This part closes the lower end of a drill mast and joins it to the foot that presses on the rock with up to 41 kN. Take the drill rod's axis as datum, with y toward the mast's beam. Four M12 screws enter the beam at x ±62, y 119 and 237; its front edge is at y 100. A 51 mm bit passes along the datum. Ropes pass at y 99.5 and 229.5 and need 18 mm holes for their fittings, and one rope ends in an M12 stud at y 128. Two clamping cylinders bolt on below with M10 screws at x ±74 and ±116, y ±26. A trip wire is tied at x -175, y 110. The foot's two stays, 12 mm thick and 170 mm wide, are welded on below at y ±64, and so are the two 12 mm lugs of the rope's sheave, at x -18.5 and 43.5, between y 112.5 and 254.5. Forty a year, in mud and rock dust.

Everything here is a hole or a weld seat on one flat plate, so it is one laser-cut plate, drilled and tapped, in S355.

The foot's load stands on the rod's axis, 100 mm in front of the beam, and bends the plate there with 4.1 kNm. At that line I count 198 mm of width less the 18 mm rope hole. With 20 mm thickness the modulus would be 12 cm³ and the stress about 340 MPa. S355 of this thickness yields at 345 MPa, so a 20 mm plate would have no margin. The plate is therefore 25 mm thick, which gives 18.75 cm³ and about 220 MPa. A 15 mm plate would reach 610 MPa, far above yield.

The beam's four screws have to be M12 x 50, which leaves 25 mm of thread in the beam. The plate's thickness reaches down from the beam's end, so I ask the designers of the stays and of the sheave's lugs to make them 5 mm shorter than for a 20 mm plate. The foot and the sheave then keep their heights.

The plate is 260 mm wide at the front, to back the clamping cylinders, and 176 mm at the beam. A small ear on one side holds the wire. The bit's hole is 64 mm, which leaves 6.5 mm all round. The M10 holes are tapped in the plate, so the cylinders need no nuts above it.

The model, in CadQuery:

```python
"""Foot end."""

import math
import cadquery as cq


def grid(xs, ys):
    return [(x, y) for x in xs for y in ys]


def both(value):
    return -value, value


CLEAR = {4: 4.5, 6: 6.6, 8: 9, 10: 11, 12: 13.5, 16: 17.5, 20: 22}  # clearance holes by thread
BEAM_Y = 178
RAIL_AT = (66, 62)
RAIL_TAPS = grid(both(62), both(59))
SLIDE_HALF = 24
DECK_OFF = RAIL_AT[1] + SLIDE_HALF
END_T = 25  # the foot's load bends the plate at the beam's front edge
WIRE_X = -175
WIRE_Y = 110
WIRE_R = 18
MOVING_SHEAVE = 51.5
END_SHEAVE = 65
ROPE_WAY = 18
DEAD_ENDS = ((0, -50), (-40, -50))
END_SHEAVE_Y = BEAM_Y + MOVING_SHEAVE - END_SHEAVE
JAW_RAM_X = 62
JAW_RAM_BOLTS = grid((12, 54), both(26))
HOOD_BORE = 80


def wire_tangent(corner, side):
    """Where the line from corner touches the round end at the wire; side is 1 or -1."""
    dx, dy = corner[0] - WIRE_X, corner[1] - WIRE_Y
    angle = math.atan2(dy, dx) + side * math.acos(WIRE_R / math.hypot(dx, dy))
    return WIRE_X + WIRE_R * math.cos(angle), WIRE_Y + WIRE_R * math.sin(angle)


def moved(spots, to):
    return [(x + to[0], y + to[1]) for x, y in spots]


def jaw_ram_bolts():
    return [(side * (JAW_RAM_X + x), y) for side in (-1, 1) for x, y in JAW_RAM_BOLTS]


back = BEAM_Y + DECK_OFF - 3

# corners before and after the round end at the wire: x, y, radius
right = [(-85, -80, 20), (85, -80, 20), (130, -42, 15), (130, 70, 25), (88, 110, 25), (88, back, 8), (-88, back, 8), (-88, 150, 25)]
left = [(-130, 60, 25), (-130, -42, 15)]

plate = (
    cq.Workplane("XY")
    .polyline([(x, y) for x, y, _ in right])
    .lineTo(*wire_tangent(right[-1], 1))
    .threePointArc((WIRE_X - WIRE_R, WIRE_Y), wire_tangent(left[0], -1))
    .lineTo(*left[0][:2])
    .lineTo(*left[1][:2])
    .close()
    .extrude(END_T)
)
for x, y, r in right + left:
    plate = plate.edges(cq.selectors.NearestToPointSelector((x, y, END_T / 2))).fillet(r)

# the beam's screws, the dead end of the rope, and its way, which passes the made-up rope's studs and stops
plate = (
    plate.faces(">Z")
    .workplane(origin=(0, 0, END_T))
    .pushPoints(moved([*RAIL_TAPS, DEAD_ENDS[0]], (0, BEAM_Y)))
    .hole(CLEAR[12])
    .pushPoints([(0, BEAM_Y + MOVING_SHEAVE), (0, END_SHEAVE_Y - END_SHEAVE)])
    .hole(ROPE_WAY)
    .pushPoints([(WIRE_X, WIRE_Y)])
    .hole(5)
    .pushPoints([(0, 0)])
    .hole(HOOD_BORE - 16)
    .pushPoints(jaw_ram_bolts())
    .hole(10)
)

result = plate
```
